This part is the whole tube rack; 50,000 are needed a year. It stands on a bench, our datum plane, and holds 96 tubes in 8 rows of 12. They are either 1.5/2 ml (10.8 mm body, 13 mm rim, up to 40.6 mm long) or 0.5 ml (7.9 mm body, 10 mm rim, 30 mm long), never both together. Ten or more 0.2 ml tubes join the 0.5 ml ones: 6.0 mm across at the top of a 17 degree cone, 7 mm rim.

Leave 7 mm of each tube to grip. The drawer allows 240 x 130 mm, and 50 mm above the datum with tubes in.

A tube tip may press down with 70 N, and a thumb with 100 N on the middle of a handle. Expect -80 C, steam at 121 C, ethanol and bleach. Spills must not leak out. The factory cannot mould plastic lumps over 7 mm thick.

Two separate 8 x 12 grids will not fit the drawer side by side, so I interleave them half a pitch apart, one opening from each face of a 25 mm block. Pitches of 16.3 and 13.5 mm clear the rims and leave 0.8 mm of wall between the grids.

Polypropylene withstands the steam and the cleaners. At this volume it is injection moulded, with every well drafted toward its own face and no slides.

Wide wells taper from 11.3 to 10.9 mm and narrow ones from 8.7 to 8.1 mm, so both clear their tubes. At 22 mm deep, the narrow wells leave 8 mm of tube to grip. The closed floors rest on the bench and carry the 70 N in compression.

Twelve small wells core each long margin, which would otherwise be up to about 9 mm thick. One row has 17 degree mouths that seat 0.2 ml tubes.

The end tabs are 2.5 mm thick and reach out 7.5 mm. 100 N at the middle of that reach, over a 20 mm thumb width, gives 18 MPa.

The part in build123d (millimetres):

```python
"""Rack."""

from math import radians, tan
from build123d import *

LENGTH, WIDTH, HEIGHT = 202, 115, 25
CORNER_R, EDGE_R = 4.5, 0.3
PARTING = 15  # height of the seam round the sides
SEAM_STEP = 0.2  # the upper half stands back by this
DRAFT = 1
TAB_OUT, TAB_THICK = 7.5, 2.5
TAB_ROOT_R = 0.8  # eases the notch at the root
COLUMNS, ROWS = 12, 8
PITCH_X, PITCH_Y = 16.3, 13.5  # the hinges of snap caps lie toward the diagonal
WIDE_X, WIDE_Y = 3.3, -3  # middle of the wide grid
NARROW_X, NARROW_Y = WIDE_X - PITCH_X / 2, WIDE_Y + PITCH_Y / 2
WIDE_BORE = 11.3
WIDE_FLOOR_D = 10.9  # leaves 11 where a 2 ml tube's round bottom begins
WIDE_DEPTH = 23
NARROW_BORE = 8.7
NARROW_FLOOR_D = 8.1  # clears the 7.9 body of a 0.5 ml tube
NARROW_DEPTH = 22  # leaves 8 of the tube to grip
LEAD_IN = 0.5  # chamfer at the mouths of both grids
FLOOR_R = 0.8  # lets the wells wash clean
SMALL_BORE, SMALL_FLOOR_D, SMALL_DEPTH = 5.4, 5, 21  # wide enough to drain and to take a swab
SMALL_BACK_Y, SMALL_FRONT_Y = 53.4, -53.7
SEAT_D, SEAT_ANGLE = 6.4, 17
SEAT_WIDE = (SEAT_D - SMALL_BORE) / 2
SEAT_DEEP = SEAT_WIDE / tan(radians(SEAT_ANGLE / 2))
GATE = (WIDE_X, NARROW_Y)
RECESS_D, RECESS_ANGLE = 7, 118  # the point of the drill that trims it
RECESS_DEEP = RECESS_D / 2 / tan(radians(RECESS_ANGLE / 2))
TICK_WIDE, TICK_LONG, TICK_DEEP, TICK_DRAFT = 0.8, 3.5, 0.3, 30
TICK_GROUP = 4  # every fourth tick is doubled
INDEX_X, INDEX_Y = 98, 53.5
UNDER_INDEX_Y, UNDER_TICK_LONG = -49.7, 1.6  # the column ticks of the underside
A1_Y, A1_R = 49.3, 1.8


def block(length, step=0):
    """A block with rounded corners, drafted both ways from the seam."""
    with BuildPart() as solid:
        for inset, reach in ((0, -PARTING), (step, HEIGHT - PARTING)):
            with BuildSketch(Plane.XY.offset(PARTING)):
                RectangleRounded(length - 2 * inset, WIDTH - 2 * inset, CORNER_R - inset)
            extrude(amount=reach, taper=DRAFT)
    return solid.part


def well(bore, floor_d, depth, lead_wide=LEAD_IN, lead_deep=LEAD_IN):
    """The room of one drafted blind well, with its mouth at the origin, open upward."""
    with BuildPart() as room:
        with BuildSketch(Plane.XZ) as section:
            Polygon((0, 0), (0, -depth), (floor_d / 2, -depth), (bore / 2, -lead_deep), (bore / 2 + lead_wide, 0), align=None)
            fillet(section.vertices().group_by(Axis.Y)[0].sort_by(Axis.X)[-1], FLOOR_R)
        revolve(axis=Axis.Z)
    return room.part


def ticks(count, pitch, length=TICK_LONG):
    """The index of one margin, counted along X."""
    with BuildSketch() as marks:
        for number, place in enumerate(GridLocations(pitch, 0, count, 1), 1):
            with Locations(place), GridLocations(2 * TICK_WIDE, 0, 1 if number % TICK_GROUP else 2, 1):
                Rectangle(TICK_WIDE, length)
    return marks.sketch


wide_well = well(WIDE_BORE, WIDE_FLOOR_D, WIDE_DEPTH)
narrow_well = well(NARROW_BORE, NARROW_FLOOR_D, NARROW_DEPTH).rotate(Axis.X, 180)
back_well = well(SMALL_BORE, SMALL_FLOOR_D, SMALL_DEPTH, SEAT_WIDE, SEAT_DEEP).rotate(Axis.X, 180)
front_well = well(SMALL_BORE, SMALL_FLOOR_D, SMALL_DEPTH, 0, 0).rotate(Axis.X, 180)
column_ticks, under_ticks = ticks(COLUMNS, PITCH_X), ticks(COLUMNS, PITCH_X, UNDER_TICK_LONG)
row_ticks = ticks(ROWS, PITCH_Y)
with BuildPart() as rack:
    add(block(LENGTH, SEAM_STEP))
    levels = rack.edges().group_by(Axis.Z)
    fillet(levels[0] + levels[-1], EDGE_R)

    # End tabs: a flange, blended into the block and trimmed flush with the long sides
    with BuildSketch(Plane.XY.offset(PARTING)):
        Rectangle(2 * LENGTH, 2 * WIDTH)
    extrude(amount=-TAB_THICK)
    roots = [edge for face in rack.faces().filter_by(Plane.XY) for wire in face.inner_wires() for edge in wire.edges()]
    fillet(roots, TAB_ROOT_R)
    add(block(LENGTH + 2 * TAB_OUT), mode=Mode.INTERSECT)

    # Index of the top face
    with BuildSketch(Plane.XY.offset(HEIGHT)):
        with Locations((WIDE_X, INDEX_Y)):
            add(column_ticks)
        with Locations((-INDEX_X, WIDE_Y)):
            add(row_ticks, rotation=-90)
        with Locations((-INDEX_X, A1_Y)):
            RegularPolygon(A1_R, 3)
    extrude(amount=-TICK_DEEP, taper=TICK_DRAFT, mode=Mode.SUBTRACT)

    # Index of the underside, read with the rack rolled over its long side
    with BuildSketch():
        with Locations((NARROW_X, UNDER_INDEX_Y)):
            add(under_ticks)
        with Locations((INDEX_X, NARROW_Y)):
            add(row_ticks, rotation=90)
        with Locations((-INDEX_X, -A1_Y)):
            RegularPolygon(A1_R, 3)
    extrude(amount=TICK_DEEP, taper=TICK_DRAFT, mode=Mode.SUBTRACT)

    # Gate recess
    with Locations((*GATE, RECESS_DEEP / 2)):
        Cone(RECESS_D / 2, 0, RECESS_DEEP, mode=Mode.SUBTRACT)

    # 96 wells in each face
    with Locations((WIDE_X, WIDE_Y, HEIGHT)), GridLocations(PITCH_X, PITCH_Y, COLUMNS, ROWS):
        add(wide_well, mode=Mode.SUBTRACT)
    with Locations((NARROW_X, NARROW_Y)), GridLocations(PITCH_X, PITCH_Y, COLUMNS, ROWS):
        add(narrow_well, mode=Mode.SUBTRACT)

    # 12 small wells under each long margin
    with Locations((WIDE_X, SMALL_BACK_Y)), GridLocations(PITCH_X, 0, COLUMNS, 1):
        add(back_well, mode=Mode.SUBTRACT)
    with Locations((NARROW_X, SMALL_FRONT_Y)), GridLocations(PITCH_X, 0, COLUMNS, 1):
        add(front_well, mode=Mode.SUBTRACT)

result = rack.part
```
